Please design the lid of a pool cleaner's filter basket. The owner lifts the full basket by it, then takes it off by hand to rinse. Datum: the basket's rim, with x from the outside of its upright long wall and y from the middle.

The rim is 65.7 mm wide and 252.4 mm long, with 2.5 mm walls. The far long wall slopes in 15 degrees below the rim. The upright one bears the scar of the basket's mould gate on its outside, at y = 0, within 7 mm of the rim. Each end wall has a notch centred at x = 24.2: 22 mm wide from the rim down to 22 mm, then 33 mm wide down to 33 mm.

Basket and lid pass a hatch from x = -3.3 to 69.2 and y = ±128.5. Two ribs on the hatch's hinged door, at x = 19.2, y = ±30 when it is shut, then end 38.6 mm above the rim and must stop the basket from lifting. Water pressure inside pushes the long walls apart. The lid must go on one way only. Chlorinated water; 40,000 a year.

Snap arms that are pressed at every rinse call for a tough, flexible plastic, so this is unfilled polypropylene, moulded in one piece.

A 2 mm plate covers the rim. A lip inside and 6 mm skirts outside grip both long walls and hold them against the pressure.

Each end has an arm about 2 mm thick at its root. Its two hooks catch under the shoulders of the notch, 22 mm down, with 0.8 mm of bite. Releasing them strains the root by 1.5 x 2 x 0.8 / 22² = 0.5%, which polypropylene stands many times. Ribs between the hooks form a 20 mm button in the notch, and the arm behind shuts it against dirt. The notches are off the middle of the width, so a reversed cover won't snap in.

Two ribs 1.5 mm thick and 10 mm high on top of the plate, from the grip's side walls to both ends, keep the hooks from letting go of a full basket as it is lifted. With 1.2 litres of wet leaves it weighs about 13 N, so 6.5 N pulls at each end, 74 mm beyond the grip, and would tilt a plate without ribs there (350 mm⁴ with skirts and lip, 1300 MPa) by 6.5 x 74² / (2 x 1300 x 350) = 0.039. The hooks, 23 mm below, would swing 0.9 mm inward, out of their 0.8 mm bite; wet sand is nearly twice as heavy. The ribs bring the 350 mm⁴ to about 1550, which cuts the swing to about 0.2 mm, or 0.4 mm with sand.

The hollow grip is 100 mm long and 18 mm wide. Its top is 38 mm above the rim, 0.6 mm under the two ribs of the shut door, so it also keeps the basket down.

CAD program (CadQuery, mm):

```python
"""Basket cover. Its lip and skirts hold the basket's long walls against the pressure inside; a press on its two ribbed buttons frees the hooks, whose arms shut the notches.
Here the basket's rim lies at z = 150, and the outside of its upright long wall at x = 57.8."""

import math
import cadquery as cq

DRAFT = 0.6
SIDE_Y = 147
COLLAR_Z = 36
HOLD_DOWN_X = 77
BASKET_IN, BASKET_OUT, BASKET_TOP, BASKET_Y, BASKET_SLOPE, BASKET_WALL, BASKET_GRIP = 59, 93, 150, 125, 15, 2.5, 38


def tan(angle):
    return math.tan(math.radians(angle))


def rect(width, depth, r=0):
    sketch = cq.Sketch().rect(width, depth)
    return sketch.vertices().fillet(r) if r else sketch


def slab(x0, x1, y0, y1, z0, z1, r=0, draft=DRAFT):
    """A block of that outline at z0, which narrows toward z1."""
    plane = cq.Plane(((x0 + x1) / 2, (y0 + y1) / 2, z0), (1, 0, 0), (0, 0, 1 if z1 > z0 else -1))
    return cq.Workplane(plane).placeSketch(rect(x1 - x0, y1 - y0, r)).extrude(abs(z1 - z0), taper=draft)


def basket_sides(z):
    """The outsides of the basket's walls at z: low x, high x, and y."""
    up = z - COLLAR_Z
    return BASKET_IN - up * tan(DRAFT), BASKET_OUT + up * tan(BASKET_SLOPE), BASKET_Y + up * tan(DRAFT)


def basket_plan(z, inset):
    x0, x1, y = basket_sides(z)
    x0, x1, y = x0 + inset, x1 - inset / math.cos(math.radians(BASKET_SLOPE)), y - inset
    return rect(x1 - x0, 2 * y, 5 - inset).moved(cq.Location((x0 + x1) / 2, 0, z))


SKIRT = 1.8
SNAP_X, SNAP_Z, SNAP_FOOT, BUTTON_W, HOOK_W = 82, BASKET_TOP - 22, BASKET_TOP - 33, 20, 32  # off the middle, so that the cover goes on one way only
HOOK_Y = BASKET_Y + (SNAP_Z - COLLAR_Z) * tan(DRAFT) - BASKET_WALL - 0.1

end = HOOK_Y
rim_in, rim_out, rim_y = basket_sides(BASKET_TOP)
root, arm = end + (BASKET_TOP - SNAP_Z) * tan(DRAFT), HOOK_W / 2 + 2
barb = [(end - 0.6, SNAP_Z - 0.15), (end + 0.9, SNAP_Z - 0.15), (end + 0.9, SNAP_Z - 2), (end - 0.3, SNAP_Z - 7), (end - 0.6, SNAP_Z - 7)]

lip = (
    cq.Workplane("XY")
    .placeSketch(*[basket_plan(z, BASKET_WALL + 0.2) for z in (BASKET_TOP, BASKET_TOP - 2.5)])
    .loft(ruled=True)
    .cut(cq.Workplane("XY").placeSketch(basket_plan(BASKET_TOP - 2.5, BASKET_WALL + 2)).extrude(2.5))
    .cut(slab(SNAP_X - arm - 1, SNAP_X + arm + 1, -SIDE_Y, SIDE_Y, BASKET_TOP, BASKET_TOP - 3, draft=0))
)
cover = slab(rim_in - SKIRT, rim_out + SKIRT, -rim_y, rim_y, BASKET_TOP, BASKET_TOP + 2, 5, draft=0).union(lip)
for x0 in (rim_in - SKIRT, rim_out + 0.2):
    cover = cover.union(slab(x0, x0 + SKIRT - 0.2, -rim_y + 7, rim_y - 7, BASKET_TOP, BASKET_TOP - 6, draft=2))
cover = cover.cut(slab(rim_in - SKIRT - 1, rim_in + 1, -5, 5, BASKET_TOP - 7, BASKET_TOP, draft=3))  # room for the scar of the basket's gate

# the grip
cover = cover.union(slab(HOLD_DOWN_X - 9, HOLD_DOWN_X + 9, -50, 50, BASKET_TOP + 2, BASKET_TOP + BASKET_GRIP, 7, 3))
cover = cover.faces(">Z").edges().fillet(3)
for x in (HOLD_DOWN_X - 8, HOLD_DOWN_X + 6.5):  # ribs that carry on the grip's side walls, so that a full basket doesn't bend the plate and swing the hooks out
    cover = cover.union(slab(x, x + 1.5, -rim_y + 1, rim_y - 1, BASKET_TOP + 2, BASKET_TOP + 12))
cover = cover.cut(slab(HOLD_DOWN_X - 7, HOLD_DOWN_X + 7, -48, 48, BASKET_TOP, BASKET_TOP + BASKET_GRIP - 2, 5, 3))

hook = slab(SNAP_X - arm, SNAP_X + arm, root - 2, root, BASKET_TOP, SNAP_FOOT - 2)
for x in (SNAP_X - HOOK_W / 2, SNAP_X + HOOK_W / 2 - 4.5):
    hook = hook.union(cq.Workplane("YZ", origin=(x, 0, 0)).polyline(barb).close().extrude(4.5))
hook = hook.union(
    cq.Workplane("ZX", origin=(SNAP_X, end - 0.6, SNAP_Z - 2))
    .rarray(4, 1, 4, 1)
    .rect(1.6, BUTTON_W)
    .extrude(BASKET_WALL + 0.9, taper=2)
)

result = cover.union(hook).union(hook.mirror("XZ"))
```
